Inside a robot's forearm this long shaft carries drive from a belt pulley near the elbow to a spur gear at the wrist, while a second shaft of 8 mm turns inside it at its own speed. Distances from the elbow axis are: pulley, bored 15 mm with a set screw, 66 to 87 mm; 6902 bearing (bore 15 mm) 124 to 131 mm; oil seal for a 17 mm shaft 458.5 to 465.5 mm; 6903 bearing (bore 17 mm) 466 to 473 mm; and gear, bored 16.98 mm, 475 to 483 mm. The inner shaft needs an 8 × 12 × 8 mm needle bush at the elbow end and an 8 × 14 × 4 mm oil seal at the wrist end; the 17 mm seal and bearing are slid on from the elbow end, a 19 mm bore must be passed on the way, torque peaks at 2.1 N·m, speed is 1,930 rpm, and 1,500 are made a year.

Torque is small; length and the parts that slide over it decide the shape. The shaft is C45 tube, 420.5 mm long with an 11 mm bore, which clears the inner shaft by 1.5 mm. It is sawn, turned at the ends and ground outside.

Only the last 33 mm at the wrist are 17.008 mm, for bearing, seal and gear. The middle is 16.5 mm and the tail 14.98 mm, so the bearing passes freely and the seal's lip with little drag, and a 3 mm cone leads up to the full size. The seal's track is hardened.

Another 3 mm cone leads the lip from the tail up to the middle. A square shoulder with a 0.3 mm chamfer would be too abrupt: the chamfer would start at 15.9 mm, about the lip's free size, and its edge could nick the lip. The cone starts at 14.98 mm, 0.9 mm below that, and rises at 14°, so seal and bearing slide on without a fitting sleeve. It begins where the 6902 bearing ends; that bearing is held in its housing, and needs no shoulder here.

Twist at peak is 2,080 × 396 / (80,000 × 5,840) = 0.0018 rad, about 0.1°. The first whirling speed over the 342 mm between bearings is near 20,000 rpm, ten times the running speed, so no middle bearing is needed.

The ends are bored for bush and seal, with 1.5 mm of wall left at each. A 2 × 6 mm key drives the gear, and a flat 0.5 mm deep takes the pulley's set screw.

The model, in FreeCAD:

```python
"""Outer shaft."""

import FreeCAD as App
import Part
from FreeCAD import Vector

UPPER_ARM = 600
LEAD_IN = 0.3
LIP_CONE = (2, 3)  # it leads a shaft into a lip seal: how much thinner it usually starts, and its length; only the length is used here, by one cone that starts 1.5 thinner and one that starts 0.5 thinner
BEARING_FIT = 0.008
FLAT, FLAT_LENGTH = 0.5, 6  # under set screws
KEY_DEPTH = {2: 1.2}  # DIN 6885: depth in the shaft
FORE, UP = Vector(1, 0, 0), Vector(0, 0, 1)

BEARINGS = {"6902": (15, 28, 7)}  # bore, outside, width
SEALS = {8: (14, 4)}  # shaft: outside, width; all hold oil, and have a garter spring
NEEDLE_BUSH = (8, 12, 8)
FRONT_WALL = 124
PULLEY_WIDTH, PULLEY_HUB = 13, 8
BELT_X = {5: 72.5}
OUTER_SHAFT, INNER_SHAFT = (17, 11), 8
SLIDE_FIT = 0.02
SHAFT_RELIEF = (16.5, 450)
SHAFT_TAIL, TAIL_BEARING_X = BEARINGS["6902"][0], FRONT_WALL
CENTRE_GEAR = (1, 54, 0, 8)  # module, teeth, z0, z1
SPUR_X = {5: -125, 6: -113}
SPUR_KEY = (2, 6)


def seat(z, way, d, depth):
    """A fine bore with a lead-in."""
    return [(d + 0.6, z), (d, z - 0.3 * way), (d, z - depth * way)]


def turned(profile):
    """Revolves a profile about the z axis."""
    points = [Vector(d / 2, 0, z) for d, z in profile]
    face = Part.Face(Part.makePolygon(points + points[:1]))
    return face.revolve(Vector(0, 0, 0), UP, 360)


def keyseat(key, d, z):
    """The cutter of a keyseat on the +x side of a shaft."""
    x, r, half = d / 2 - KEY_DEPTH[key[0]], key[0] / 2, key[1] / 2
    straight = half - r
    a, b = Vector(x, r, z - straight), Vector(x, r, z + straight)
    c, e = Vector(x, -r, z + straight), Vector(x, -r, z - straight)
    outline = Part.Wire([
        Part.LineSegment(a, b).toShape(),
        Part.Arc(b, Vector(x, 0, z + half), c).toShape(),
        Part.LineSegment(c, e).toShape(),
        Part.Arc(e, Vector(x, 0, z - half), a).toShape(),
    ])
    return Part.Face(outline).extrude(FORE * (KEY_DEPTH[key[0]] + 0.5))


def set_screw_flat(d, z):
    return Part.makeBox(FLAT + 1, 2 * d, FLAT_LENGTH, Vector(d / 2 - FLAT, -d, z - FLAT_LENGTH / 2))


OUTER_SHAFT_ENDS = (BELT_X[5] - PULLEY_WIDTH / 2, UPPER_ARM + SPUR_X[6] - 0.5)
z0, z1 = OUTER_SHAFT_ENDS
tail_d, tail_end = SHAFT_TAIL - SLIDE_FIT, TAIL_BEARING_X + BEARINGS["6902"][2]
head_d = OUTER_SHAFT[0] + BEARING_FIT
needle_bush = seat(z0, -1, *NEEDLE_BUSH[1:])
lip_seal = seat(z1, 1, *SEALS[INNER_SHAFT])
OUTER_SHAFT_PROFILE = [
    (tail_d - 2 * LEAD_IN, z0), (tail_d, z0 + LEAD_IN), (tail_d, tail_end),
    (SHAFT_RELIEF[0], tail_end + LIP_CONE[1]), SHAFT_RELIEF,  # a cone, not a shoulder, lifts the seal's lip off the tail
    (head_d, SHAFT_RELIEF[1] + LIP_CONE[1]), (head_d, z1 - LEAD_IN), (head_d - 2 * LEAD_IN, z1),
    *lip_seal, (OUTER_SHAFT[1], lip_seal[-1][1]),
    (OUTER_SHAFT[1], needle_bush[-1][1]), *reversed(needle_bush),
]
SET_SCREW_Z = (PULLEY_WIDTH + PULLEY_HUB) / 2
spur_key_z = UPPER_ARM + SPUR_X[5] + (CENTRE_GEAR[2] + CENTRE_GEAR[3]) / 2

shaft = turned(OUTER_SHAFT_PROFILE)
shaft = shaft.cut(set_screw_flat(SHAFT_TAIL, BELT_X[5] + SET_SCREW_Z))
shaft = shaft.cut(keyseat(SPUR_KEY, OUTER_SHAFT[0], spur_key_z))

result = shaft
Part.show(result)
```
